The front half of a weatherproof control box, 100 a year, closes a base that has a face of 240 × 190 mm under a 7 mm drip edge, M4 threads on 192 × 138 mm and a foam seal held at a 2 mm gap. It carries a door, 220 × 162 mm and 4 mm thick, centred 2 mm above the middle. The door turns on two 3 mm pins, 106 mm left of the middle, in a knuckle of 8 mm, and two pairs of 6 × 3 mm magnets hold it shut at the right. Behind the door, 40 mm left of the middle, sits a snap-in switch for a 19 × 13 mm cut-out. It must reach IP55 and stand a 200 N push on its top edge.

The door only shields the switch; the seal against rain is the lid itself. So the door lies in a recess 14 mm deep with a closed 3 mm floor, and the switch, with its own gasket, is the only thing that passes through besides the screws. PA12 is sintered, which forms recess, posts and hinge holes in one piece without a mould.

The four screws run down inside 14 mm posts, so their heads lie near the base with 8 mm of plastic under them, and the door covers them. Rain still gets past the door, and the holes lead inside the foam, so each head needs a nylon sealing washer, 9 mm across and 0.8 mm thick. The lid's screw holes are 4.8 mm for an M4, because two printed halves never match exactly. A ledge at the right stops the door and holds the magnets. At the left the rim is bevelled, so the door swings to 140 degrees and rests there. A small lug on the right side lets a screwdriver prise the lid off the foam.

The part in CadQuery (millimetres):

```python
"""Box lid, placed as on its box: x to the right and y up from the middle, z from the back of the base toward the door. The lid begins at z = 54."""

import cadquery as cq

BOX_W = 240
BOX_H = 190
BOX_R = 10
BOX_WALL = 3
BOX_RIM = 7
BASE_DEPTH = 52
BOX_DEPTH = 118
GASKET_GAP = 2  # between stops: the closed-cell EPDM foam is squeezed by a third
LID_SCREWS = (BOX_W - 2 * 24, BOX_H - 2 * 26)
DOOR_W = 220
DOOR_H = 162
DOOR_Y = 2
DOOR_GAP = 1.5
RECESS = 14
HINGE_R = 4
HINGE_X, HINGE_Z, CATCH_H, CATCH_W = -DOOR_W / 2 + HINGE_R, BOX_DEPTH - HINGE_R, 66, 12
DOOR_REST = 11
ISOLATOR_AT = (-40, 0)


def box_outline(inset, z):
    sketch = cq.Sketch().rect(BOX_W - 2 * inset, BOX_H - 2 * inset).vertices().fillet(max(BOX_R - inset, 3))
    return cq.Workplane("XY", origin=(0, 0, z)).placeSketch(sketch)


LID_AT = BASE_DEPTH + GASKET_GAP
POST_D, RECESS_FLOOR = 14, BOX_DEPTH - RECESS


def door_outline(grow, z, height):
    """Square at the hinge, round at the catch."""
    return (
        cq.Workplane("XY", origin=(0, DOOR_Y, z))
        .rect(DOOR_W + 2 * grow, DOOR_H + 2 * grow)
        .extrude(height)
        .edges("|Z and >X")
        .fillet(BOX_R + grow)
    )


HINGE_PIN, MAGNET = (3, 24), (6, 3)
CATCH_X, CATCH_T = DOOR_W / 2 - CATCH_W / 2, 8
CATCH_BACK = BOX_DEPTH - CATCH_T
MAGNET_PLACES = [(CATCH_X, DOOR_Y + side * 20) for side in (1, -1)]  # two pairs, 18 N

piece = box_outline(0, LID_AT).extrude(BOX_DEPTH - LID_AT).faces(">Z").edges().fillet(2.5)
piece = piece.cut(box_outline(BOX_WALL, LID_AT + 4).extrude(RECESS_FLOOR - BOX_WALL - LID_AT - 4))
piece = piece.cut(box_outline(BOX_RIM, LID_AT).extrude(5))
piece = piece.cut(door_outline(DOOR_GAP, RECESS_FLOOR, RECESS))

bevel = DOOR_REST - HINGE_R - DOOR_GAP
rim = (
    cq.Workplane("XZ", origin=(0, DOOR_Y, 0))
    .polyline([
        (HINGE_X - DOOR_REST, BOX_DEPTH),
        (HINGE_X - DOOR_REST + bevel, BOX_DEPTH - bevel),
        (HINGE_X - DOOR_REST + bevel, BOX_DEPTH),
    ])
    .close()
    .extrude(DOOR_H / 2 + DOOR_GAP, both=True)
)
piece = piece.cut(rim)  # lets the door swing onto the rim's outer edge

piece = piece.union(cq.Workplane("XY", origin=(BOX_W / 2, 0, LID_AT + 3)).box(5, 16, 6))  # prising lug

posts = (
    cq.Workplane("XY", origin=(0, 0, LID_AT))
    .rarray(*LID_SCREWS, 2, 2)
    .circle(POST_D / 2)
    .extrude(RECESS_FLOOR - LID_AT)
)
piece = (
    piece.union(posts)
    .copyWorkplane(cq.Workplane("XY", origin=(0, 0, RECESS_FLOOR)))
    .rarray(*LID_SCREWS, 2, 2)
    .cboreHole(4.8, 10, RECESS_FLOOR - LID_AT - 8, BOX_DEPTH)  # M4, ISO 273 coarse, for the scatter of two printed pieces
)

ledge = (
    cq.Workplane("XY", origin=(CATCH_X + 1, DOOR_Y, RECESS_FLOOR))
    .rect(CATCH_W + 2, CATCH_H)
    .extrude(CATCH_BACK - RECESS_FLOOR)
)
piece = (
    piece.union(ledge)  # the door shuts on this ledge
    .copyWorkplane(cq.Workplane("XY", origin=(0, 0, CATCH_BACK)))
    .pushPoints(MAGNET_PLACES)
    .hole(MAGNET[0] + 0.2, MAGNET[1])
)

for side in (1, -1):
    pin = (
        cq.Workplane("XZ", origin=(HINGE_X, side * BOX_H / 2, HINGE_Z))
        .circle(HINGE_PIN[0] / 2 + 0.05)
        .extrude(side * 18)
    )
    piece = piece.cut(pin)

piece = piece.cut(cq.Workplane("XY", origin=(*ISOLATOR_AT, RECESS_FLOOR)).box(19.3, 13, 10))  # rocker switch

result = piece
```
